- Holds a belt pulley on the end of a gearbox's input shaft.
- Pulley: its hub is about 57 mm across at the face. The 20 mm bore opens to 22 mm there, and a keyway 6 mm wide reaches 12.8 mm from the axis.
- Shaft: 20 mm, ending 1 mm inside the pulley's face, with an M8 thread 20 mm deep in its end.
- Bolt: M8 x 25, with a spring lock washer 14.8 mm across and 2 mm thick under its head.
- The part must press the pulley against the shaft's shoulder.
- Load: the bolt's clamping force. The belts give no steady thrust, but the shaft turns both ways and starts often.
- Dry cabinet, some belt dust.
- One per machine, 40 machines a year.

A standard M8 washer is 16 mm across and would drop into the 20 mm bore, so this one is made.
- It is 32 mm across. Its flat face ends at 30 mm, inside the 1 mm edge chamfer, and so bears on a ring 4 mm wide around the bore's mouth. It also reaches past the keyway, whose corners lie 13.1 mm from the axis, so the ring stays closed there.
- It is 6 mm thick. The bolt presses within 14.8 mm and the hub supports it from 22 mm, a free span of 3.6 mm on each side. Being thicker than that span, it hardly dishes.
- The shaft ends 1 mm inside the pulley, so the washer clamps the pulley and never the shaft.
- With the lock washer it lets the bolt reach 16 mm into the shaft, twice its diameter.
- The 9 mm hole clears the bolt. It is turned from C45 bar, parted off, faced and blackened.

CAD program (FreeCAD, mm):

```python
"""Input washer."""

import FreeCAD as App
import Part
from FreeCAD import Vector

END_WASHER_T = {8: 6, 10: 8, 12: 10}
CLEARANCE = {3: 3.4, 4: 4.5, 5: 5.5, 6: 6.6, 8: 9, 10: 11, 12: 13.5, 16: 17.5}


def end_washer(d, m, edge=1):
    t = END_WASHER_T[m]
    washer = Part.makeCylinder(d / 2, t)
    rims = [e for e in washer.Edges if isinstance(e.Curve, Part.Circle)]
    washer = washer.makeChamfer(edge, rims)
    hole = Part.makeCylinder(CLEARANCE[m] / 2, t + 2, Vector(0, 0, -1))
    return washer.cut(hole)


result = end_washer(32, 8)
Part.show(result)
```
